- Job: the main platform of a small four-wheel robot car. It joins four wheel brackets and carries the customer's electronics.
- Datum: deck centre, x forward, y left.
- Brackets: four, under the deck, centred at (±85, ±80.3). Each has four M3 threads on a rectangle 30 mm along x and 23.4 mm along y, and two locating pips, 3.7 mm across and 1 mm high, at x ±15 from its centre.
- Tyres: inner faces at y = ±117; keep 10 mm away.
- Length: at most 340 mm.
- Customer's parts: boards on M3 screws, and sensors at both ends, anywhere across the middle 100 mm. Plugs that need a 13 mm opening pass through.
- Load: 2 kg on top. The wheels push up with 23 N a side, 147 mm from the centre line.
- Dry use, handled daily.
- 2,000 a year.

A flat plate does the whole job, so it is laser cut from 2.28 mm 5052-H32 sheet, deburred and anodised. At this volume a cut file is enough, with no press tool for the many holes.

It measures 300 x 200 mm, which leaves 17 mm to each tyre. The weakest line runs along the middle, through three large holes and two end slots, where 250 mm of metal remains. There the stress is 23 x 147/(250 x 2.28²/6) = 16 MPa.

Bracket holes are 4 mm: they clear M3 and give the pips 0.3 mm of play. At the front, the inner screws sit in the ends of slots that run across the deck.

A 112 mm slot at each end takes a sensor anywhere along it. Sixteen 3.5 mm holes take boards, and the three 14 mm holes pass the plugs. The corners are clipped by 8 mm and rounded, because people carry the car by its deck.

The model, in build123d:

```python
"""Deck."""

from build123d import *

WHEELBASE = 170
DECK_L, DECK_W, DECK_CORNER, DECK_CORNER_R = 300, 200, 8, 3
DECK_T = 2.28  # 0.090 inch sheet
DECK_HOLE_D, ACCESSORY_HOLE_D, CABLE_HOLE_D, CABLE_HOLE_PITCH = 4, 3.5, 14, 88
MOUNT_DX, MOUNT_DY, MOUNT_Y = 30, 23.4, 92
MOUNT_SLOT_Y = 36
END_X, END_SLOT_L = 140, 112
CORNER_SLOT = ((139, 71), (120, 88))
ACCESSORY_HOLES = [(-127.5, 36), (-105, 13.5), (-70, 13.5), (-70, 36), (0, 16), (0, 56), (70, 17), (108, 17)]

front_columns = [WHEELBASE / 2 + side * MOUNT_DX / 2 for side in (-1, 1)]
rows = [MOUNT_Y - k * MOUNT_DY / 2 for k in range(4)]
with BuildPart() as deck:
    with BuildSketch() as outline:
        Rectangle(DECK_L, DECK_W)
        chamfer(outline.vertices(), DECK_CORNER)
        fillet(outline.vertices(), DECK_CORNER_R)
    extrude(amount=DECK_T)
    with BuildSketch():  # the left half's holes and slots, mirrored to the right
        with Locations([(-x, y) for x in front_columns for y in rows], [(x, y) for x in front_columns for y in rows[:2]]):
            Circle(DECK_HOLE_D / 2)
        with Locations((END_X, MOUNT_Y), (-END_X, MOUNT_Y)):
            Circle(DECK_HOLE_D / 2)
        with Locations(ACCESSORY_HOLES):
            Circle(ACCESSORY_HOLE_D / 2)
        with Locations([(x, (rows[2] + MOUNT_SLOT_Y) / 2) for x in front_columns]):
            SlotCenterToCenter(rows[2] - MOUNT_SLOT_Y, DECK_HOLE_D, rotation=90)
        for end in (-1, 1):
            a, b = (Vector(end * x, y) for x, y in CORNER_SLOT)
            SlotCenterPoint((a + b) / 2, a, DECK_HOLE_D)
        mirror(about=Plane.XZ)
        with GridLocations(2 * END_X, 0, 2, 1):
            SlotOverall(END_SLOT_L, DECK_HOLE_D, rotation=90)
        with GridLocations(CABLE_HOLE_PITCH, 0, 3, 1):
            Circle(CABLE_HOLE_D / 2)
    extrude(amount=DECK_T, mode=Mode.SUBTRACT)

result = deck.part
```
